A flowmeter's hollow stem leads eight wires from the gas side to the electronics. Please design the barrier in its upper end. It holds the wires against a pull from above and, should the sensing tip break, keeps 19 bar of gas out of the electronics.

Heights are from the pipe axis.
- The stem's bore is 10 mm and ends at 130 mm. Between 117 and 122 mm it narrows to 5 mm, with short cones on both sides. It can reach 120 °C.
- Packed quartz powder fills the bore below and can stop at any height.
- The wires, stranded and insulated with PTFE, form a bundle 2.7 mm thick on the axis. From the top a shrink tube, 3.3 mm outside, covers them; its foot must be gripped too.

The stem's top edge has a weld and should stay clean. The wires are already in place when your part is made, 3,000 times a year.

With the wires in place, nothing solid can be slid in, so the barrier is poured: filled epoxy, under vacuum, so that no bubbles remain between wires and wall.

It runs from 109 to 129 mm. That puts about 7 mm under the waist and 6 mm over it, so the epoxy is locked both ways and does not depend on its bond. If gas arrives from below, 1.9 MPa on the 10 mm bore pushes with 149 N. The cone under the waist offers 59 mm², which makes 2.5 MPa, little for epoxy, though its strength at 120 °C is to be tested.

The powder below serves as the floor of the mould, but it is porous: under vacuum its air would bubble up through the epoxy, and on venting the epoxy would be pressed down into it. So the lowest 2 mm, of non-sag epoxy, go in first through a needle at ordinary pressure, and set before the rest is poured under vacuum. The top stays 1 mm under the stem's edge and so clear of the weld. The foot of the shrink tube is cast in 5 mm deep, so the wires do not bend at a bare edge. Leakage along the wires themselves remains to be tested, with their upper ends open. Through plain stranded wires, gas could pass the epoxy between the strands, inside the insulation. So each wire is bared for 2 mm and its strands are filled with solder there. The bare spots lie between 112 and 123 mm, at four heights 3 mm apart, and wires that share a height do not lie side by side, so that no two bare spots touch. Epoxy does not bond to plain PTFE, so a pull could slide smooth wires through it, and gas could follow them. So their insulation is etched with a sodium solution from 107 to 131 mm, 2 mm past the epoxy at both ends. The solder and the etching are asked of the designer of the wires, as both must be done before the wires go in. Also before they go in, the gaps between them are closed with epoxy from 109 to 111 mm, the height of the first layer, as non-sag epoxy does not run in there. What stands out is wiped off, so that the bundle stays 2.7 mm thick.

The model, in build123d:

```python
"""Potting. Seals the stem and takes the pull of the wires."""

from math import radians, tan
from build123d import *

STEM_BORE_R = 5
WAIST_R, WAIST_Z, WAIST_L, DRILL_POINT = 2.5, 117, 5, 140  # gas from a broken sensing tip wedges the potting under this waist
POTTING_H, POTTING_DROP = 20, 1
ADAPTER_Z = 126
ADAPTER_FLOOR = 4
BUNDLE_D = 2.7
SHEATH_D, SHEATH_DEPTH = 3.3, 5  # polyolefin shrink tube for 135 C over the wires; its foot is cast in


def section(*corners, plane=Plane.XZ):
    """A closed outline through corners (u, v) or (u, v, radius)."""
    with BuildSketch(plane) as sketch:
        with BuildLine():
            Polyline([corner[:2] for corner in corners], close=True)
        make_face()
        for u, v, radius in (corner for corner in corners if len(corner) == 3):
            fillet(sketch.vertices().sort_by_distance((u, v))[0], radius)
    return sketch.sketch


STEM_TOP = ADAPTER_Z + ADAPTER_FLOOR
POTTING_TOP = STEM_TOP - POTTING_DROP
POTTING_FOOT = POTTING_TOP - POTTING_H
POINT_SLOPE = 1 / tan(radians(DRILL_POINT / 2))
WAIST_CONE = (STEM_BORE_R - WAIST_R) * POINT_SLOPE
WAIST = [(STEM_BORE_R, WAIST_Z + WAIST_L + WAIST_CONE), (WAIST_R, WAIST_Z + WAIST_L), (WAIST_R, WAIST_Z), (STEM_BORE_R, WAIST_Z - WAIST_CONE)]

with BuildPart() as potting:
    revolve(section((0, POTTING_TOP), (STEM_BORE_R, POTTING_TOP), *WAIST, (STEM_BORE_R, POTTING_FOOT), (0, POTTING_FOOT)))
    with Locations((0, 0, POTTING_TOP)):  # the epoxy also runs between the wires, whose PTFE is etched so that it bonds
        CounterBoreHole(BUNDLE_D / 2, SHEATH_D / 2, SHEATH_DEPTH)

result = potting.part
```
